- Lifts one corner of a 43.5 g indoor racing drone; turns clockwise seen from above.
- Datum: lower face of the motor's bell, on the rotor axis, z up.
- Shaft: plain ground steel, 1.5 mm, sticking out from z 0 to -2.1. The owner must be able to change the propeller.
- The bell turns with it: 10.5 mm across, z 0 to 4.9. Air has to reach openings in its lower face.
- Duct: radius 21.1 mm. Fixed spokes and leads stay above z 5.4 out to radius 15, and above z 4.0 beyond.
- About 11 g of thrust in hover and 30 g at 38,000 rpm; 40,000 rpm at most; torque up to 3 mN·m.
- Hits furniture often.
- 100,000 of this hand a year.

Blades below the bell would hang low and exposed, so I set them on a cup round it, with a bore of 10.7 mm at the floor and 0.1 mm of room.

Four blades sweep 40 mm and clear the duct by 1.1 mm. The pitch of 31 mm gives about 20 m/s at 38,000 rpm. Near the root I cap the blade angle at 35°. The sections are 0.8 to 0.9 mm thick with a rounded nose and a 0.3 mm trailing edge.

Injection-moulded nylon 6 fills such edges and takes knocks. At 40,000 rpm a blade of about 0.09 g pulls with about 20 N on 7 mm² of root, under 3 MPa.

The cup's floor is 2.1 mm thick, the full length of the shaft's end. Its bore is 1.435 ±0.035 mm, so friction alone drives the propeller and it pulls off again. Three windows let air into the bell and leave three arms, 1.7 mm wide, to a 3.6 mm boss.

The part in build123d (millimetres):

```python
"""Propeller CW. Heights here are 8.7 less than the brief's: the bell's lower face lies at CAP_END."""

import math
from build123d import *

ON_FLOOR = (Align.CENTER, Align.CENTER, Align.MIN)
PROP_PITCH = 31
PROP_Z = -7.6
CUP_R, CUP_BORE, CUP_TOP, CUP_END = 6.3, 10.8, -4.2, -10.8
BLADE = [(4.2, 7.2, 0.9), (7, 7.9, 0.85), (11, 8.5, 0.85), (15, 7.7, 0.85), (18, 5.9, 0.8), (19.9, 3.6, 0.8)]  # radius, width in plan, thickness
BLADE_STEEPEST, BLADE_CAMBER, BLADE_EDGE = 35, 0.05, 0.3  # the finest trailing edge that the mould fills
AEROFOIL = [(-1, 0), (-0.7, 0.62), (-0.2, 0.96), (0.4, 1), (0.82, 0.82), (0.96, 0.42), (1, 0)]  # from the trailing edge to the rounded nose: place, share of the thickness
PROP_BOSS, PROP_ARM = 3.6, 1.7
PROP_PRESS = 0.065
PROP_LEAD_IN = 0.2
PIP_AT, PIP_D, PIP_DEPTH = 4.7, 1.5, 0.15  # a dimple at the end of each arm
CAP_END = -8.7
SHAFT_D = 1.5


def tan(degrees):
    return math.tan(math.radians(degrees))


def blade_slope(radius):
    return min(PROP_PITCH / (2 * math.pi * radius), tan(BLADE_STEEPEST))


def blade_line(radius, width, across):
    """Height of a blade's mean surface; across runs from -1 at the trailing edge to 1 at the leading edge."""
    return PROP_Z + across * width / 2 * blade_slope(radius) + BLADE_CAMBER * width * (1 - across ** 2)


def blade(hand):
    wires, steps = [], [math.acos(-across) + 2 * across for across, _ in AEROFOIL]
    for radius, width, thick in BLADE:
        steep = math.hypot(1, blade_slope(radius))
        skins = [[(radius, hand * across * width / 2, blade_line(radius, width, across) + side * (BLADE_EDGE + share * (thick - BLADE_EDGE)) / 2) for across, share in AEROFOIL]
                 for side in (steep, -steep)]
        upper, lower = (Edge.make_spline(skin, parameters=steps) for skin in skins)
        wires.append(Wire([upper, Edge.make_line(skins[0][-1], skins[1][-1]), lower, Edge.make_line(skins[1][0], skins[0][0])]))
    return Solid.make_loft(wires)


hand = -1

lean = (CUP_TOP - CUP_END) * tan(0.6)
with BuildPart() as prop:
    with Locations((0, 0, CUP_END)):
        Cone(CUP_R, CUP_R - lean, CUP_TOP - CUP_END, align=ON_FLOOR, rotation=(0, 0, 45))
    fillet(prop.faces().sort_by(Axis.Z)[0].edges(), 0.4)
    with PolarLocations(0, 4):
        add(blade(hand))
    with Locations((0, 0, CAP_END)):
        Cone(CUP_BORE / 2 - 0.05, CUP_BORE / 2 + 0.03, 6, align=ON_FLOOR, mode=Mode.SUBTRACT)
    # Three windows leave three arms between the cup and the shaft's boss
    with BuildSketch(Plane.XY.offset(CUP_END)) as windows:
        Circle(CUP_BORE / 2 - 0.4)
        Circle(PROP_BOSS / 2, mode=Mode.SUBTRACT)
        with PolarLocations(CUP_R / 2, 3):
            Rectangle(CUP_R, PROP_ARM, mode=Mode.SUBTRACT)
        fillet(windows.vertices(), 0.6)
        Circle((SHAFT_D - PROP_PRESS) / 2)
    extrude(amount=CAP_END - CUP_END, mode=Mode.SUBTRACT)
    with Locations((0, 0, CAP_END - PROP_LEAD_IN)):
        Cone((SHAFT_D - PROP_PRESS) / 2, SHAFT_D / 2 + PROP_LEAD_IN, PROP_LEAD_IN, align=ON_FLOOR, mode=Mode.SUBTRACT)
    with Locations((0, 0, CUP_END)):
        with PolarLocations(PIP_AT, 3):
            Cylinder(PIP_D / 2, PIP_DEPTH, align=ON_FLOOR, mode=Mode.SUBTRACT)

result = prop.part
```
